A brake disc has to turn with a motor shaft yet slide along it. Please design the hub that joins them.

Take the shaft's shoulder as zero. Behind it the seat is 12.005 mm in diameter, and the fan's hub must stop against your part at 12 mm. A key 4 mm wide stands 1.5 mm above the shaft; it starts at 1 mm and runs on into the fan. The disc is 3 mm thick and lies between 3.8 and 6.8 mm. It has a hexagonal hole, 24.2 mm across flats with 1.5 mm corner radii. It slides up to 0.3 mm at each release, and slowly further as its linings wear.

The plates on either side of the disc do not turn and have 32 mm bores, and the hub turns inside them at 1,370 rpm. The brake puts up to 2.0 N m on it, either way round. The hub may not work loose on the shaft. Oil mist gets in. Quantity is 12,000 a year.

The outside is a plain hexagon, 24 mm across flats, so the disc has 0.1 mm of play at each flat and slides freely. Its corners have the same 1.5 mm radius as the hole. They measure 27.2 mm across and clear the 32 mm bores by over 2 mm.

One outline runs the full 12 mm, which also sets the fan's place. Such a shape can be pressed straight out of a die with bore and keyway in it, so I sinter it from steel. At 12,000 a year this saves milling six flats and broaching a keyway on each piece. Only the bore is ground afterwards, to 11.99 mm, because the press fit has just 0.015 mm of interference.

The key carries 2.0 / 0.006 = 333 N. On 9 mm of straight key, 1.5 mm high, that is 25 MPa. At least 4.2 mm of metal remains outside the keyway. Each flat takes 2.0 / (6 × 0.006) = 56 N from the disc.

The part in CadQuery (millimetres):

```python
"""Brake hub."""

import math

import cadquery as cq

SNUG = 0.01
HUB_KEY = (4, 25, 2.5, 1.8)  # DIN 6885 A: width, length, depth in shaft and in hub
TAIL_D = 12
HEX_AF = 24
HEX_L = 12


def keyed_bore(key, d, length):
    b, _, _, hub = key
    keyway = cq.Workplane("XY").box(d / 2 + hub, b, length, centered=(False, True, False))
    return cq.Workplane("XY").circle(d / 2).extrude(length).union(keyway)


stock = 0

hub = (
    cq.Workplane("XY")
    .polygon(6, HEX_AF / math.cos(math.pi / 6))
    .extrude(HEX_L)
    .edges("|Z")
    .fillet(1.5)
    .cut(keyed_bore(HUB_KEY, TAIL_D - SNUG - stock, HEX_L))
)

result = hub
```
